This piece joins a robot finger to its two-axis knuckle, and has to let the load on the finger be measured there. Datum: the crossing of the knuckle's axes, z along the straight finger, x across, pads toward -y.

- A 2.97 mm pin along y carries it. It swings ±20° about that pin.
- Four mitre gears and their cross fill the middle: 6.2 mm round the axes, from y = -8.3 to 6.2.
- The rear gear drives it by a square hub, 7 h7 across, from y = 6.2 to 8.3. The gear can only come from inside.
- A nose in front begins at y = -10.3.
- Round posts stand beside it, centred on the x axis. Their inner faces lie at x = ±6.2, where their radius is 9.7 mm; it widens to 12 at x = ±10.5.
- The finger's side walls lie on it at x = ±7.6, held by M1.6 screws along x at y = ±7, z = 20.
- Load: 10 N at z = 105, along x or y. Both moments are to be read by foil gauges of 2.8 × 1.6 mm.
- 100 a year.

The piece must straddle the gears, pass between the posts and bend measurably under 10 N. I mill it in one piece from 7075-T6, so that no joint slips between the knuckle and the gauges.

Two legs reach round the gears under an arch 8.2 mm high. The rear leg has a square hole with 0.02 mm of play and its lead-in on the inside, where the gear enters; the flats carry the torque. Both legs taper upward to a neck 3.8 mm wide and 6 deep, which leaves room to swing. A side load gives 10 × 90 / 14.4 = 62 MPa there.

The top is a 4 mm plate with a 13 mm bore, crossed by four beams 2 mm wide that meet in an 8 mm hub. Each moment bends the pair of beams that lies in its plane, and the gauges go under them. A gauge covers the whole 2.5 mm of a beam, where the bending changes sign, so the signal has to be tested. The windows have 0.8 mm corners for a small cutter. The finger's screws enter the solid corners outside the bore.

CAD program (FreeCAD, mm):

```python
"""Yoke."""

import math

import FreeCAD as App
import Part
from FreeCAD import Vector

X = Vector(1, 0, 0)
Y = Vector(0, 1, 0)
HUB_AF = 7
HUB_CORNER = 1.3
GLUE_GAP = 0.02
LEAD_IN = 0.3
CORE = 7.4
BEVEL_BACK = 6.2
DRIVEN_END = 8.3
PIN_D = 3
YOKE_FRONT, YOKE_BACK, YOKE_ARCH, YOKE_TOP, YOKE_EYES = -10.1, 9.5, 8.2, 11.4, (2.8, 5.8)
SPRING_Z, SPRING_T, SPRING_HALF, SPRING_BORE, BEAM_W, NECK = 18, 4, 8.7, 13, 2, (3.8, 6)
LINK_IN = 7.6
PITCH = {1.6: 0.35, 2: 0.4, 2.5: 0.45, 3: 0.5, 5: 0.8, 6: 1}

# diameter, length, grip, place of the head, way out of the work
ROOT_SCREWS = [(1.6, 5, 2.1, Vector(side * (LINK_IN + 2.1), y, SPRING_Z + SPRING_T / 2), X * side) for side in (-1, 1) for y in (-7, 7)]


def bore(point, way, d, start, end):
    """A cylinder from `start` to `end` along `way`, measured from the point."""
    return Part.makeCylinder(d / 2, end - start, point + way * start, way)


def block(x0, x1, y0, y1, z0, z1):
    return Part.makeBox(x1 - x0, y1 - y0, z1 - z0, Vector(x0, y0, z0))


def rounded_square(y, width, r):
    """A square wire with round corners, across the y axis."""
    half = width / 2
    flat = half - r
    mid = flat + r * math.sqrt(0.5)
    edges = []
    for turn in range(4):
        rotation = App.Rotation(Y, -90 * turn)
        a, b, c, d = [rotation.multVec(Vector(x, y, z)) for x, z in ((half, flat), (mid, mid), (flat, half), (-flat, half))]
        edges += [Part.Arc(a, b, c).toShape(), Part.LineSegment(c, d).toShape()]
    return Part.Wire(edges)


def hub_seat(y, spare, depth):
    """The square seat of a hub, from y toward the back, with its lead-in."""
    mouth = rounded_square(y, HUB_AF + spare + 2 * LEAD_IN, HUB_CORNER + LEAD_IN)
    throat = rounded_square(y + LEAD_IN, HUB_AF + spare, HUB_CORNER)
    square = rounded_square(y, HUB_AF + spare, HUB_CORNER)
    return [Part.makeLoft([mouth, throat], True, True), Part.Face(square).extrude(Y * depth)]


def tap_for(screws):
    """Tapped holes: blind with the thread 1.5 pitches past the tip and the core hole 1.6 past that."""
    holes = []
    for d, length, grip, point, way in screws:
        pitch = PITCH[d]
        end = length + 1.5 * pitch
        holes.append(bore(point, way, d, -end, -grip))
        holes.append(bore(point, way, d - pitch, -end - 1.6 * pitch, -end))
    return holes


def yoke_leg(eye, front, back):
    """Seen from the front: it tapers from its eye to the neck, and so stays between the posts at full spread."""
    slope = math.acos(eye / math.hypot(NECK[0] / 2, YOKE_TOP)) + math.atan2(NECK[0] / 2, YOKE_TOP)
    flank = [(eye * math.sin(slope), eye * math.cos(slope)), (NECK[0] / 2, YOKE_TOP), (NECK[0] / 2, SPRING_Z)]
    points = [Vector(x, front, z) for x, z in flank + [(-x, z) for x, z in flank[::-1]]]
    arc = Part.Arc(points[-1], Vector(0, front, -eye), points[0]).toShape()
    leg = Part.Wire(Part.makePolygon(points).Edges + [arc])
    return Part.Face(leg).extrude(Y * (back - front))


def make_yoke():
    """It straddles the driven bevels and is keyed to the back one; its top is the cross-shaped spring of the two-axis torque sensor."""
    neck = NECK[1] / 2
    front_leg = yoke_leg(YOKE_EYES[0], YOKE_FRONT, -neck)
    back_leg = yoke_leg(YOKE_EYES[1], -neck, YOKE_BACK)
    yoke = front_leg.fuse(back_leg).removeSplitter()

    outline = [(YOKE_FRONT, -CORE), (YOKE_FRONT, YOKE_TOP), (-neck, YOKE_TOP), (-neck, SPRING_Z), (neck, SPRING_Z), (neck, SPRING_Z - 3.5), (YOKE_BACK, YOKE_TOP), (YOKE_BACK, -CORE)]
    points = [Vector(-CORE, y, z) for y, z in outline]
    side = Part.Face(Part.makePolygon(points + points[:1])).extrude(X * (2 * CORE))
    side = side.makeFillet(1.6, [e for e in side.Edges if e.BoundBox.XLength > CORE and abs(e.CenterOfMass.y) < neck + 1 and e.CenterOfMass.z < SPRING_Z - 1])
    fork = block(-CORE - 1, CORE + 1, -DRIVEN_END - 0.05, BEVEL_BACK, -YOKE_TOP, YOKE_ARCH)
    fork = fork.makeFillet(1.6, [e for e in fork.Edges if e.BoundBox.XLength > CORE])
    yoke = yoke.common(side.cut(fork))

    reach = SPRING_BORE / 2 + 0.5
    top = SPRING_Z + SPRING_T
    windows = Part.makeCylinder(SPRING_BORE / 2, SPRING_T, Vector(0, 0, SPRING_Z))
    for solid in (
        block(-reach, reach, -BEAM_W / 2, BEAM_W / 2, SPRING_Z - 1, top + 1),
        block(-BEAM_W / 2, BEAM_W / 2, -reach, reach, SPRING_Z - 1, top + 1),
        Part.makeCylinder(4, SPRING_T + 2, Vector(0, 0, SPRING_Z - 1)),
    ):
        windows = windows.cut(solid)
    windows = [w.makeFillet(0.8, [e for e in w.Edges if e.BoundBox.ZLength > SPRING_T / 2]) for w in windows.Solids]  # milled, not wire-eroded

    yoke = yoke.fuse(block(-LINK_IN, LINK_IN, -SPRING_HALF, SPRING_HALF, SPRING_Z, top)).removeSplitter()
    cuts = windows
    cuts += hub_seat(BEVEL_BACK, GLUE_GAP, YOKE_BACK - BEVEL_BACK)  # the bevel slips in from inside the fork, and its flats carry the torque
    cuts.append(bore(Vector(0, 0, 0), Y, PIN_D, YOKE_FRONT, 0))
    cuts += tap_for(ROOT_SCREWS)
    for tool in cuts:
        yoke = yoke.cut(tool)
    return yoke.removeSplitter()


result = make_yoke()
Part.show(result)
```
